A server takes two plug-in power supplies from the rear. Each needs a guide, so that its card edge meets a connector deep in the case.

Datum: the supply's centreline, the rear wall's outer face and the case's underside. The supply is 73.5 wide, 40 high and 185 long, and slides on raised runners 5.2 up. The floor is 1.2 steel. The connector stands beyond 187 and catches errors of 1.5 each way.

On its right side the supply has a sprung latch. With the supply home, the latch reaches in to 46, between 15.2 and 35.2 up, and stands out 3. A supply put in upside down must not reach the connector.

The second supply sits 81 to the side. The case is plated after welding. At 6,000 a year, the guide should be cheap to place and fix.

Cheap placing matters at 6,000 a year, so the guide locates itself. It is a channel, open downwards, of 1.21 mm DC01 sheet, laser-cut and folded. Four tabs, 12 mm long, drop into slots in the floor, where it is welded and then plated with the case.

The walls stand 74.1 mm apart, so there is 0.3 mm of play on each side of the flat walls. The roof stands 0.8 mm above the supply, because of the two top bends. Their inside radius is 1.21 mm, and a square edge 0.3 mm under the roof would need 0.41 mm from the wall: a square-edged supply would jam there by 0.11 mm a side. At 0.8 mm the edges need only 0.07 mm, which leaves 0.23 mm of play on each side. The connector catches 1.5 mm, which also covers the 0.8 mm above the supply. The channel runs from 2.5 to 180 mm, nearly the supply's whole length, which keeps it from skewing.

Only the right wall is notched for the latch, to 48 mm deep and 22 mm high. Upside down, the latch comes to the left, where the plain wall does not let it pass. The channel is 76.5 mm wide, so two fit side by side at 81 mm.

The part in FreeCAD (millimetres):

```python
"""Supply cage. Guides a supply to its connector. Only one side is notched for the latch, so a supply that is upside down stops short."""

import FreeCAD as App
import Part
from FreeCAD import Vector

SKIN_T = 1.21
PSU_W = 73.5
PSU_H = 40
PSU_PLAY = 0.3
PSU_HEADROOM = 0.8  # keeps the supply's square edges clear of the top bends
PSU_LATCH_L = 46
PSU_LATCH_Z = (10, 30)
CAGE_Y, CAGE_TAB, CAGE_TAB_Y = (2.5, 180), 12, (25, 160)
STANDOFF_H = 4
BOARD_Z = SKIN_T + STANDOFF_H

CAGE_X = (PSU_W + SKIN_T) / 2 + PSU_PLAY
CAGE_TABS = [(side * CAGE_X, y) for side in (-1, 1) for y in CAGE_TAB_Y]

t, x, top = SKIN_T, CAGE_X, BOARD_Z + PSU_H + PSU_HEADROOM + SKIN_T / 2
length = CAGE_Y[1] - CAGE_Y[0]


def rounded_box(width, height, radius):
    """Box along Y with its two long top edges rounded."""
    box = Part.makeBox(width, length, height, Vector(-width / 2, CAGE_Y[0], t))
    edges = [
        e
        for e in box.Edges
        if e.BoundBox.YLength > length / 2 and e.BoundBox.ZMin > t + height / 2
    ]
    return box.makeFillet(radius, edges)


# Bent sheet: inside bend radius t, outside 2 t
inside = rounded_box(2 * x - t, top - 1.5 * t, t)
cage = rounded_box(2 * x + t, top - t / 2, 2 * t).cut(inside)

# Tabs
tabs = [
    Part.makeBox(t, CAGE_TAB, t, Vector(tab_x - t / 2, tab_y - CAGE_TAB / 2, 0))
    for tab_x, tab_y in CAGE_TABS
]
cage = cage.multiFuse(tabs)

# Latch notch, on one side only
notch = Part.makeBox(
    2 * t,
    PSU_LATCH_L + 2,
    PSU_LATCH_Z[1] - PSU_LATCH_Z[0] + 2,
    Vector(x - t, 0, BOARD_Z + PSU_LATCH_Z[0] - 1),
)
cage = cage.cut(notch).removeSplitter()

result = cage
Part.show(result)
```
